We need a folding propeller blade, two per rotor, for rotors that turn anticlockwise seen from above. Each blade should lift 48 N at 6,000 rpm; the motor then has 2.5 N m per rotor. Hover is at 4,100 rpm.

The blade swings on a vertical 6 mm pin, 25 mm from the rotor's axis. A bronze bush, 10 mm across and 10 mm long, is pressed into it. The hub's two cheeks are 12.8 mm apart and also hold a 1 mm washer on each side and a wave washer of 0.8 mm. The hub's middle post reaches 15.2 mm from the rotor's axis. Neighbouring rotor axes are 702 mm apart, and the discs should stay 100 mm clear.

Blades get broken in the field, so they must be cheap. They see sun, spray and grit. 12,000 a year.

Centrifugal pull sizes the eye, lift shapes the rest. Glass-filled nylon, injection moulded, is the cheap way to a twisted blade at this volume; each is sorted by moment afterwards, so that pairs match.

The tip is 268 mm from the pin, which makes a 586 mm disc and leaves 116 mm to the next. The chord is 53 mm near the root and narrows outward. The pitch angle falls from 18 to about 7 degrees, so the outer half advances a nearly even 220 to 236 mm per turn.

The eye is 19 mm across, 0.3 mm short of the hub's post, and 10 mm high like its bush. A blade of about 36 g, centred some 127 mm out, pulls 1.8 kN. Over (19 - 10) x 10 = 90 mm² that is 20 MPa. A tapering spine leads this pull from the eye into the thin blade. Lift bends the shank too. A limp blade would rise at a slope of 48 / 1800 = 0.027; held level at the eye, with 6 GPa for damp nylon and about 200 mm⁴, the shank takes 0.027 x √(6000 x 200 x 1800) = 1250 N mm. Over a section modulus of some 70 mm³ that is 18 MPa more, so the shank bears nearly 40 MPa, against some 100 that the damp material stands. The gate sits on a flat behind the eye, so the root packs first.

The part in CadQuery (millimetres):

```python
"""Anticlockwise blade."""

from math import cos, radians, sin, tan
import cadquery as cq

DRAFT = 1
BLADE_BUSH = 10
ROOT_R = 9.5
ROOT_T = 10
GATE_LAND = 0.4 - ROOT_R  # a flat behind the eye, where the gate is cut off
BLADE = [[(3, 8.5, -8.5, 0, 5.1), (8, 9.5, -9.5, 0, 5.1), (12.5, 11.5, -11, 3, 5.1), (17, 14, -13.5, 7, 5.1)],
         [(17, 14, -13.5, 7, 5.1), (24, 13.8, -23, 12, 4.8), (31, 13.6, -31, 15.5, 4.5), (38, 13.4, -35.5, 17.5, 4.4),
          (45, 13.2, -37, 18, 4.4), (52, 13, -36.8, 18, 4.4), (59, 12.8, -36, 17.7, 4.4)],
         [(59, 12.8, -36, 17.7, 4.4), (108, 11.2, -30.4, 14.6, 3.9), (157, 9.6, -24.8, 11.6, 3.2), (207, 8, -19.1, 9.2, 2.6), (256, 6.4, -13.5, 7.4, 2)],
         [(256, 6.4, -13.5, 7.4, 2), (260, 5.9, -12.7, 7.3, 1.9), (264, 4.3, -11, 7.2, 1.7), (268, 0.5, -7, 7.1, 1.3)]]
BLADE_EDGE, CAMBER, BLADE_SHANK = 0.9, 0.035, 24  # within the shank, the section fills out toward the eye
BLADE_SPINE = [(6, 4, 2.2, 0), (15, 6.5, 3.7, 5.5), (27, 4.6, 4.7, 13.5), (38, 0.5, 4.6, 17.5)]  # x, half width, height, pitch angle


def turned(x, y, angle):
    return x * cos(radians(angle)) - y * sin(radians(angle)), x * sin(radians(angle)) + y * cos(radians(angle))


def camber_line(row, u):
    """A point of a blade's middle surface, u from the leading edge."""
    x, lead, trail, pitch, thick = row
    y = lead + (trail - lead) * u
    return cq.Vector(x, y, y * tan(radians(pitch)) + 4 * CAMBER * (lead - trail) * u * (1 - u) * min(pitch / 7, 1))


def aerofoil(row):
    stations = (0, 0.04, 0.14, 0.3, 0.5, 0.75, 1)
    fullness = [f ** min(0.25 + 0.75 * row[0] / BLADE_SHANK, 1) for f in (0, 0.45, 0.85, 1, 0.87, 0.48, 0)]
    upper, lower = ([camber_line(row, u) + cq.Vector(0, 0, s * (BLADE_EDGE + (row[4] - BLADE_EDGE) * f) / 2) for u, f in zip(stations, fullness)] for s in (1, -1))
    spline = lambda points: cq.Edge.makeSpline(points, parameters=[u ** 0.7 for u in stations])
    return cq.Wire.assembleEdges([spline(upper), cq.Edge.makeLine(upper[-1], lower[-1]), spline(lower), cq.Edge.makeLine(lower[0], upper[0])])


def make_blade_ccw():
    """23 x 9.3 inch, for a rotor that turns anticlockwise from above. The origin is on the pin's axis at the eye's mid-height, x outward and z up. 
    At 6000 rpm it pulls 1.8 kN: 20 MPa in the eye's section and in the shank, 18 MPa on its bush. Lift's bending brings the shank to nearly 40."""
    lofts = [cq.Solid.makeLoft([aerofoil(row) for row in rows]) for rows in BLADE]
    spine = cq.Solid.makeLoft([
        cq.Wire.makePolygon(
            [cq.Vector(x, *turned(y, z, pitch)) for y, z in ((w + 2, 0.4), (w, high), (-w, high), (-w - 2, 0.4))],
            close=True,
        )
        for x, w, high, pitch in BLADE_SPINE
    ])

    half = ROOT_T / 2
    end_r = ROOT_R - half * tan(radians(2))
    eye = (
        cq.Workplane("XZ")
        .polyline([(0, -half), (end_r, -half), (ROOT_R, 0), (end_r, half), (0, half)])
        .close()
        .revolve(360, (0, 0, 0), (0, 1, 0))
    )

    lean = ROOT_T * tan(radians(DRAFT))
    gate = (
        cq.Workplane("XZ")
        .polyline([
            (GATE_LAND, 0),
            (GATE_LAND + lean, ROOT_T),
            (-2 * ROOT_R, ROOT_T),
            (-2 * ROOT_R, -ROOT_T),
            (GATE_LAND + lean, -ROOT_T),
        ])
        .close()
        .extrude(ROOT_R, both=True)
    )
    bore = cq.Workplane("XY").cylinder(2 * ROOT_T, BLADE_BUSH / 2 - 0.015)

    return (
        cq.Workplane(obj=lofts[0].fuse(*lofts[1:]))
        .union(cq.Workplane(obj=spine))
        .union(eye)
        .cut(gate)
        .cut(bore)
    )


result = make_blade_ccw()
```
